The job is a red tongue for the open mouth of a toy dinosaur. Children will poke and bend it, and it must neither snap nor hurt.

It hangs on two 2.2 mm pegs that cross the head, one 6 mm above the other. Take the upper one as datum. The posts behind the pegs leave 3.1 mm between them on the centre line.

Ahead of the pegs the tongue passes between two throat walls, 3 to 7 mm forward. The opening there runs from 2.2 to 6.7 mm above the datum. Further on, the lower side teeth leave 20 mm between them at 12 mm forward and 14 mm at 27 mm forward. The tips of the front lower teeth are 35 mm forward and 4 mm below the datum; stay above them.

Yearly need: 200,000.

A tongue that fingers will bend should be soft, so I mould it in red TPU, which needs no paint.

The blade is 38 mm long and about 3 mm thick, which passes the 4.5 mm throat opening with room on both sides. It is 14.4 mm wide at most, near the throat, and narrows forward with the rows of teeth. From the throat it slopes down, and its rounded tip ends about 1 mm above the front teeth.

At the back a flat root, 3 mm thick, drops between the posts. Two 2.3 mm holes fit over the pegs; two pegs, not one, stop the tongue from turning when it is pushed. The root is 13.5 mm high, so both holes have material all round. The piece is symmetrical and parts down its middle, and the gate goes on the hidden root.

The part in build123d (millimetres):

```python
"""Tongue. It points toward -x, with z up and its middle on y = 0; the brief's datum, the upper peg, lies at x = -76, z = 147."""

import functools
import math
from build123d import *

DRAFT, PIN_DRAFT = 2, 0.6  # degrees: on the root; on round posts and holes, though this part's two holes are straight
RIM_LEAN = 0.04  # slope of the blade's surface where it meets the parting plane
PAST = 1.0  # a form runs so far past its seam before it is trimmed
SECTIONS = 26
SNUG = 0.1
PEG_D = 2.2
LUG = 1.5
TONGUE = (((-112, 144.1, -112, 147, 5.2, 0.5, 0.6, 0.6), (-105, 144.2, -105.2, 147.3, 6, 0.5, 0.6, 0.6), (-97, 146.6, -97.9, 149.7, 6.8, 0.5, 0.6, 0.6),
           (-88, 149.7, -88.6, 152.8, 7.2, 0.5, 0.6, 0.6), (-80, 150.1, -80, 153.1, 7, 0.5, 0.6, 0.6), (-74, 150.4, -74, 153.1, 5, 0.5, 0.6, 0.6)), (4, 2))
TONGUE_ROOT, TONGUE_PEGS = ((-79, 151.5), (-75, 151.5), (-73, 147), (-73, 138), (-79, 138)), ((-76, 147), (-76, 141))


def blend(rows, count):
    """Rows at even steps, on curves that pass through the given ones and never overshoot them."""
    steps = [math.hypot(max(math.dist(a[:2], b[:2]), math.dist(a[2:4], b[2:4])), b[4] - a[4]) for a, b in zip(rows, rows[1:])]
    rates = [[(v - u) / h for u, v in zip(a, b)] for a, b, h in zip(rows, rows[1:], steps)]
    slopes = [rates[0], *([2 * p * q / (p + q) if p * q > 0 else 0 for p, q in zip(a, b)] for a, b in zip(rates, rates[1:])), rates[-1]]
    out = []
    for i in range(count):
        s, k = i * sum(steps) / (count - 1), 0
        while k < len(steps) - 1 and s > steps[k]:
            s, k = s - steps[k], k + 1
        t, h = s / steps[k], steps[k]
        out.append([(1 + 2 * t) * (1 - t) ** 2 * a + t * (1 - t) ** 2 * h * p + t * t * (3 - 2 * t) * b + t * t * (t - 1) * h * q
                    for a, b, p, q in zip(rows[k], rows[k + 1], slopes[k], slopes[k + 1])])
    return out


@functools.cache
def stations(form, grow=0):
    """The sections of a form, with its round ends; grow would swell or shrink it, and is 0 here."""
    (rows, domes), out = form, []
    for k, row in enumerate(rows):
        before, after = rows[max(k - 1, 0)], rows[min(k + 1, len(rows) - 1)]
        belly, back = Vector(row[:2]), Vector(row[2:4])
        across = (back - belly).normalized()
        runs = [Vector(after[i:i + 2]) - Vector(before[i:i + 2]) for i in (0, 2)]
        slant = [min(run.length / abs(run.cross(across).Z), 2) for run in runs]
        swell = min(math.hypot(1, (after[4] - before[4]) * 2 / abs((runs[0] + runs[1]).cross(across).Z)), 2)
        if row[4] + grow * swell > 0.8 and (back - belly).length + grow * sum(slant) > 1.5:
            out.append((belly - across * grow * slant[0], back + across * grow * slant[1], row[4] + grow * swell, *row[5:]))
    for dome in domes:
        belly, back, half, *shape = out.pop(0)
        middle, along = (belly + back) / 2, (back - belly).normalized().cross(Vector(0, 0, 1))
        along *= math.copysign(1, along.dot(out[0][0] + out[0][1] - belly - back))
        if dome:
            tips = [(middle + along * ((dome + grow) * (1 - math.sqrt(1 - f * f)) - grow), f) for f in (0.1, 0.25, 0.4, 0.55, 0.7, 0.82, 0.92, 0.98, 1)]
            out = [(tip + (belly - middle) * f, tip + (back - middle) * f, half * f ** 0.75, *shape) for tip, f in tips] + out
        else:
            out.insert(0, (belly - along * max(grow, 0), back - along * max(grow, 0), half, *shape))
        out.reverse()
    return blend([(belly.X, belly.Y, back.X, back.Y, *rest) for belly, back, *rest in out], SECTIONS)


def poles(row, past):
    """Control points of a section, from belly seam over the flank to back seam."""
    x0, z0, x1, z1, half, widest, low, high = row
    lean = min(RIM_LEAN * (half + past) / math.dist((x0, z0), (x1, z1)), 0.6 * min(widest * (1 - low), (1 - widest) * (1 - high)))
    net = ((0, 0), (lean, low), (widest * (1 - low), 1), (widest + (1 - widest) * high, 1), (1 - lean, high), (1, 0))
    return [Vector(x0 + (x1 - x0) * s, past - (half + past) * t, z0 + (z1 - z0) * s) for s, t in net]


@functools.cache
def flank(form, grow=0):
    """One half of a smooth body; it runs a little past its seam."""
    nets = [poles(row, PAST - grow / 10) for row in stations(form, grow)]
    for end, beside, dome in zip((0, -1), (1, -2), form[1]):
        inward = (nets[beside][0] + nets[beside][-1] - nets[end][0] - nets[end][-1]).normalized()
        nets[end] = [p + inward * (PAST - p.Y) * RIM_LEAN * (not dome) for p in nets[end]]  # a blunt end needs draft too
    return Solid.make_loft([Wire([Edge.make_bspline(net, [0, 0, 0, 0, 0.5, 0.5, 1, 1, 1, 1], 3), Edge.make_line(net[-1], net[0])]) for net in nets])


def area_of(outline):
    return sum(a[0] * b[1] - b[0] * a[1] for a, b in zip(outline, (*outline[1:], outline[0]))) / 2


def inset(outline, by):
    """The outline moved inward by a distance, with mitred corners."""
    turn, out = math.copysign(1, area_of(outline)), []
    for k, p in enumerate(outline):
        a, b = outline[k - 1], outline[(k + 1) % len(outline)]
        (ux, uz), (vx, vz) = (((q[0] - r[0]) / math.dist(q[:2], r[:2]), (q[1] - r[1]) / math.dist(q[:2], r[:2])) for q, r in ((p, a), (b, p)))
        mitre = turn * by / (1 + ux * vx + uz * vz)
        out.append((p[0] - (uz + vz) * mitre, p[1] + (ux + vx) * mitre, *p[2:]))
    return out


def edges_of(outline, depth):
    """The outline at a depth: lines from corner to corner, splines through points that carry a third value (this part has none)."""
    points = [Vector(p[0], -depth, p[1]) for p in outline]
    corners = [k for k, p in enumerate(outline) if len(p) == 2]
    runs = [(points * 2)[a:b + 1] for a, b in zip(corners, (*corners[1:], corners[0] + len(points)))]
    return [Edge.make_spline(run) if len(run) > 2 else Edge.make_line(*run) for run in runs]


def ring(outline, depth):
    return Wire(edges_of(outline, depth))


def prism(outline, low, high, draft=DRAFT, true_at=0):
    """The outline drawn from one depth to another, narrowing outward by its draft."""
    return Solid.make_loft([ring(inset(outline, (depth - true_at) * math.tan(math.radians(draft))), depth) for depth in (low, high)], ruled=True)


def post(at, d, low, high, draft=PIN_DRAFT):
    """A round post or hole across the body: d at the depth low, narrowing toward high."""
    taper = abs(high - low) * math.tan(math.radians(draft))
    plane = Plane((at[0], -low, at[1]), x_dir=(0.6, 0, 0.8), z_dir=(0, low - high, 0))
    return Solid.make_cone(d / 2, d / 2 - taper, abs(high - low), plane) if draft else Solid.make_cylinder(d / 2, abs(high - low), plane)


with BuildPart() as tongue:
    add(flank(TONGUE))
    add(prism(TONGUE_ROOT, -0.6, LUG))
    split(bisect_by=Plane.XZ)
    mirror(about=Plane.XZ)
    add([post(at, PEG_D + SNUG, -2 * LUG, 2 * LUG, 0) for at in TONGUE_PEGS], mode=Mode.SUBTRACT)

result = tongue.part
```
